A coffee mill's brass knob must spin at the end of the crank and never come off. This piece holds it there for good. Heights are from the top of the crank's boss.
- Crank: steel, with a 5.5 mm hole through a boss 11.5 mm deep.
- Knob: 23.5 mm high, bore 7 mm, with a flat 12 mm across on top.
- The knob needs free running and about 0.3 mm of end play, the same on every mill without adjusting.
- Worst side load: 63 N, about 18 mm up.
- The top is in plain sight and under the palm, so nothing sharp.
- There is no need to take it apart. One person fits it at a bench.
- 200 a year.

A permanent joint fitted by hand suits a rivet, so the pin is soft S235 steel, turned from both ends and blackened. A screw could work loose as the knob turns.

The shank is 6.9 mm across, 0.1 mm under the knob's bore, and 23.8 mm long. Its shoulder stands on the boss, so riveting cannot pinch the knob, and the 0.3 mm of end play comes from the lathe. Below the shoulder a 5.45 mm tail passes through the crank and is riveted over to a head 8 mm across and 1.5 mm thick.

The tail is the weakest section. At the shoulder, 63 N × 18.4 mm = 1,160 N mm bends it at about 73 MPa, well below the steel's 235 MPa yield. The top head is 12 mm across, to match the knob's flat, and domed 3.2 mm high so that it is smooth under the palm.

The model, in FreeCAD:

```python
"""Knob pin."""

import math

import FreeCAD as App
import Part
from FreeCAD import Vector

PLAY = 0.05
EDGE_BREAK = 0.3
BOSS_Z, KNOB_Z = 1, 12.5
KNOB_H = 23.5
END_PLAY = 0.3
PIN_D, PIN_TAIL, RIVET_D, RIVET_H = 7, 5.5, 8, 1.5
PIN_HEAD_D, PIN_HEAD_Z, PIN_TOP = 12, KNOB_H + END_PLAY, 27
PIN_HEAD = [(0, PIN_TOP), (3, PIN_TOP, 7), (PIN_HEAD_D / 2, PIN_HEAD_Z + EDGE_BREAK)]
PIN_SHANK = [((PIN_TAIL - PLAY) / 2, 0), (PIN_D / 2 - PLAY, 0), (PIN_D / 2 - PLAY, PIN_HEAD_Z), (PIN_HEAD_D / 2, PIN_HEAD_Z)]


def section(*profile):
    """A closed profile as a face in the XZ plane."""
    points = [Vector(p[0], 0, p[1]) for p in profile]
    edges = []
    start = points[0]
    for i in range(1, len(points)):
        corner = points[i]
        if len(profile[i]) > 2:
            radius = profile[i][2]
            back = (points[i - 1] - corner).normalize()
            ahead = (points[(i + 1) % len(points)] - corner).normalize()
            half = back.getAngle(ahead) / 2
            length = radius / math.tan(half)
            inward = (back + ahead).normalize()
            first = corner + back * length
            middle = corner + inward * (radius / math.sin(half) - radius)
            last = corner + ahead * length
            edges.append(Part.LineSegment(start, first).toShape())
            edges.append(Part.Arc(first, middle, last).toShape())
            start = last
        else:
            edges.append(Part.LineSegment(start, corner).toShape())
            start = corner
    edges.append(Part.LineSegment(start, points[0]).toShape())
    return Part.Face(Part.Wire(edges))


riveted = True

tail, under = PIN_SHANK[0][0], BOSS_Z - KNOB_Z
pin = section((0, under), (tail, under), *PIN_SHANK, *PIN_HEAD[::-1]).revolve(Vector(0, 0, 0), Vector(0, 0, 1), 360)
rivet_r = RIVET_D / 2 if riveted else tail
rivet_h = RIVET_H if riveted else RIVET_H * (RIVET_D / 2 / tail) ** 2
rivet = Part.makeCylinder(rivet_r, rivet_h, Vector(0, 0, under - rivet_h))

result = pin.fuse(rivet).removeSplitter()
Part.show(result)
```
